Four identical cross walls divide the welded steel frame of a low towing vehicle into bays. Sizes are across from the centreline and up from the floor.
- Fits between side plates at ±244, from the floor plate's underside at 50 to the deck's underside at 277.
- A 20 × 20 rail runs through each top corner, at 224 to 244 across and 257 to 277 up.
- Cable grommets need 40 mm holes at (±190, 228) and 20 mm holes at (±83, 232).
- On the outer two walls a deck support is held by M6 screws at 252 up, at −140, 0 and 140 across.
- A towing snatch of 2,600 N along the vehicle reaches the inner two walls, half each, through ledges at ±59 near the top. Webs from 124 to 224 across carry it on to the rails.
- Weight should be saved where the wall does little.
- 480 a year.

One drawing serves all four places, so every wall carries every hole, including the M6 threads that only the outer two use. It is a flat plate of 5 mm S235, laser cut, tapped and welded in on its edges.

The outline fills the frame's section from 50 to 277 mm, with a 20 mm square notch in each top corner for the rail. The plate thus locates itself across and in height on side plates and rails before welding. Nothing on it sets its place along the vehicle, so the welding fixture must hold it there.

Five millimetres gives an M6 screw five turns of thread. Along the top, where the tow pull arrives, only the cable and screw holes break the plate.

Lower down, two windows of 90 × 85 mm with 15 mm corner radii take about 0.6 kg out of each wall. They end at 160 mm up, well below the ledges.

The part in build123d (millimetres):

```python
"""Bulkhead."""

from build123d import *

HALF_W = 249
DECK_Z = 280
WALL = 5
SHEET = 3
INNER, FRAME_TOP = HALF_W - WALL, DECK_Z - SHEET
BELLY = 50
RAIL = 20
WINDOW_X, WINDOW_Z, WINDOW = 70, 118, (90, 85)  # in the bulkheads
DUCT_X, DUCT_Z, DUCT_D, LINK_Z, LINK_D = 190, 228, 40, 232, 20  # cable holes
SEAM_SCREW_XS = (-140, 0, 140)
SEAM_SCREW_Z = 252
BATTERY = (166, 198, 170)
BATTERY_X = BATTERY[0] / 2
HANGING = (Align.CENTER, Align.CENTER, Align.MAX)


def pair(x, y=0):
    return [(-x, y), (x, y)]


def mirrored(half):
    """A whole outline from its right half."""
    return [*half, *((-x, y) for x, y in reversed(half))]


def at(points, z=0):
    return [Pos(x, y, z) for x, y in points]


SEAM_SCREWS = [(x, SEAM_SCREW_Z) for x in SEAM_SCREW_XS]


def bore(d, depth, places):
    with Locations(*places):
        Cylinder(d / 2, depth, align=HANGING, mode=Mode.SUBTRACT)


with BuildPart() as bulkhead:
    with BuildSketch():
        Polygon(*mirrored([(INNER, BELLY), (INNER, FRAME_TOP - RAIL), (INNER - RAIL, FRAME_TOP - RAIL), (INNER - RAIL, FRAME_TOP)]), align=None)
        with Locations(*pair(WINDOW_X, WINDOW_Z)):
            RectangleRounded(*WINDOW, 15, mode=Mode.SUBTRACT)
    extrude(amount=WALL)
    bore(DUCT_D, WALL, at(pair(DUCT_X, DUCT_Z), WALL))
    bore(LINK_D, WALL, at(pair(BATTERY_X, LINK_Z), WALL))
    bore(6, WALL, at(SEAM_SCREWS, WALL))

result = bulkhead.part
```
